One end of a twin-bore air barrel is closed by this cap, which also takes both air connections and both end stops. From the centre of the 50 × 30 mm joint face, front negative: 16 mm bores at ±11; 3 mm ducts at −20.8, ±8.2 high; M4 threads at (6.5, 11.3), (−15.5, 11.3) and their opposites. Seals lie in the barrel. An M5 fitting above feeds the front bore and upper duct, one below the rear bore and lower duct; both enter from the front, 14 mm apart, on studs 3.2 mm long. Each bore's stop is an M14 × 1 sleeve with a 9 mm nose sealed by a 9 × 1.5 O-ring. Sleeve threads end 15.4 (front) and 14.2 mm (rear) outside the joint and start 14 mm further out; they move 2.4 mm in, 0.7 out, under 4 mm lock nuts. The nearer piston stops 3.1 mm inside the joint. Switches enter rear slots at ±7.4 high. 10 bar, 425 N per stop; 200 yearly.

Lock nut and adjustment leave 21.8 mm for the cap at the rear sleeve; I make it 21 mm long. It is milled from 6061 on four sides and anodised.

Each stop hole has 6.9 mm of M14 thread, then a 14.3 mm relief to 10.4 mm, because the rear sleeve's thread reaches 9.2 mm deep when fully in. A 9.1 mm bore follows, with an 11.4 mm groove for the O-ring.

The air drillings are 2.8 mm, 5.8 mm from the joint, between it and the O-ring groove. The lower one passes under the front sleeve's bore with 1.05 mm of wall to reach the rear bore. Both start in the M5 ports, so they need no plugs.

Pilots of 15.85 mm, 2 mm long, centre the cap and still clear a piston when its stop is wound out. Pockets 4.5 mm deep sink the M4 heads, and two recesses at the rear let the switches in.

The part in CadQuery (millimetres):

```python
"""Port cap."""

import math
import cadquery as cq

PITCH = {2.5: 0.45, 3: 0.5, 4: 0.7, 5: 0.8, 10: 1, 14: 1}
POINT = 140  # carbide drills
LEAD = 0.3  # lead-in of small fits
BEVEL_W, BEVEL_H = 2.5, 1
BORE_Y = 11
SENSOR_Z = 7.4
DUCT_Y = -20.8
DUCT_Z = 8.2
CAP_SCREW_Z = 11.3
CAP_SCREW_NEAR = 6.5
CAP_SCREW_FAR = CAP_SCREW_NEAR - 2 * BORE_Y
PORT_SCREWS = [(s * y, s * CAP_SCREW_Z) for s in (1, -1) for y in (CAP_SCREW_NEAR, CAP_SCREW_FAR)]
CAP_W = 48.6
CAP_H = 28.4
PORT_CAP_L = 21
RECESS_W, RECESS_DEPTH = 7.2, 3.8
POCKET_W, POCKET_DEPTH, CAP_CLEAR = 8, 4.5, 4.3
PILOT_D, PILOT_H = 15.85, 2
PORT_X, PORT_Z, PORT_THREAD, PORT_DEPTH = 5.8, 7, 4.6, 6  # M5 ports
CROSS_D, FEED_D, FEED_Z, LINK_D, OVERRUN = 2.8, 3, 5.6, 2, 0.3  # air drillings
SLEEVE_THREAD_DEPTH, SLEEVE_HOLE_DEPTH = 6.9, 10.4  # a sleeve has four turns in it at the least, good for 19 kN against the lock nut's 4
THREAD_RELIEF_D = 14.3  # takes the tap's lead, and the rear sleeve's end when it is screwed right in, 9.2 deep
CAP_EDGE = 0.2
NOSE_BORE = 9.1
GLAND_D = 11.4
GLAND_W = 2
GLAND_X = 7.7
SLEEVE_D = 14


def core(size):
    return round(size - PITCH[size], 2)


def hole(places, *steps, point=False):
    """Tools for a stepped hole of (diameter, depth) down from each point of a workplane."""
    points, top = [(0, 0)], 0
    for d, depth in steps:
        points += [(d / 2, -top), (d / 2, -depth)]
        top = depth
    points.append((0, -top - point * steps[-1][0] / 2 / math.tan(math.radians(POINT / 2))))
    tool = cq.Workplane("XZ").polyline(points).close().revolve(360, (0, 0, 0), (0, 1, 0)).val()
    return places.eachpoint(lambda loc: tool.moved(loc), True)


def pair(x):
    return [-x, x]


def bevelled(width, height):
    """The cap's section: a rectangle with four flat bevels."""
    y, z = width / 2, height / 2
    half = [(y, BEVEL_H - z), (y, z - BEVEL_H), (y - BEVEL_W, z), (BEVEL_W - y, z)]
    return half + [(-a, -b) for a, b in half]


# The joint is x = 0 and the cap stands toward -x; y is negative at the front and z is up.
joint = cq.Workplane("YZ")
front = cq.Workplane("XZ", origin=(0, -CAP_W / 2, 0))
bores = [(0, y) for y in pair(BORE_Y)]

cap = joint.polyline(bevelled(CAP_W, CAP_H)).close().extrude(-PORT_CAP_L)
cap = cap.faces("<X").edges().chamfer(CAP_EDGE)

# the sensors slide in through these
recesses = (
    cq.Workplane("YZ")
    .pushPoints([(CAP_W / 2, z) for z in pair(SENSOR_Z)])
    .rect(2 * RECESS_DEPTH, RECESS_W)
    .extrude(-PORT_CAP_L)
)
cap = cap.cut(recesses)

pilots = (
    cq.Workplane("YZ")
    .pushPoints([(y, 0) for y in pair(BORE_Y)])
    .circle(PILOT_D / 2)
    .extrude(PILOT_H)
    .faces(">X")
    .edges()
    .chamfer(LEAD)
)
cap = cap.union(pilots)

pockets = (
    cq.Workplane("YZ", origin=(-PORT_CAP_L, 0, 0))
    .pushPoints([(y, z + math.copysign(POCKET_W / 2, z)) for y, z in PORT_SCREWS])
    .slot2D(2 * POCKET_W, POCKET_W, 90)
    .extrude(POCKET_DEPTH)
)
cap = cap.cut(pockets)
cap = cap.cut(hole(joint.pushPoints(PORT_SCREWS), (CAP_CLEAR, PORT_CAP_L)))
cap = cap.cut(hole(joint.pushPoints([(DUCT_Y, z) for z in pair(DUCT_Z)]), (LINK_D, PORT_X), point=True))

# The upper cross drilling feeds the front bore, the lower one the rear bore.
for level in (1, -1):
    y = -level * BORE_Y
    feed = cq.Workplane("YZ", origin=(PILOT_H, 0, 0)).pushPoints([(y, level * FEED_Z)])
    cap = cap.cut(hole(feed, (FEED_D, PILOT_H + PORT_X + OVERRUN), point=True))
    cross = front.pushPoints([(-PORT_X, level * PORT_Z)])
    cap = cap.cut(hole(cross, (CROSS_D, CAP_W / 2 + y + OVERRUN), point=True))

cap = cap.cut(
    hole(
        cq.Workplane("ZY", origin=(-PORT_CAP_L, 0, 0)).pushPoints(bores),
        (SLEEVE_D, SLEEVE_THREAD_DEPTH),
        (THREAD_RELIEF_D, SLEEVE_HOLE_DEPTH),
        (NOSE_BORE, PORT_CAP_L + PILOT_H),
    )
)
glands = cq.Workplane("ZY", origin=(-GLAND_X, 0, 0)).pushPoints(bores).circle(GLAND_D / 2).extrude(GLAND_W)
cap = cap.cut(glands)
cap = cap.cut(
    hole(
        front.pushPoints([(-PORT_X, z) for z in pair(PORT_Z)]),
        (5, PORT_THREAD),
        (core(5), PORT_DEPTH),
        point=True,
    )
)

result = cap
```
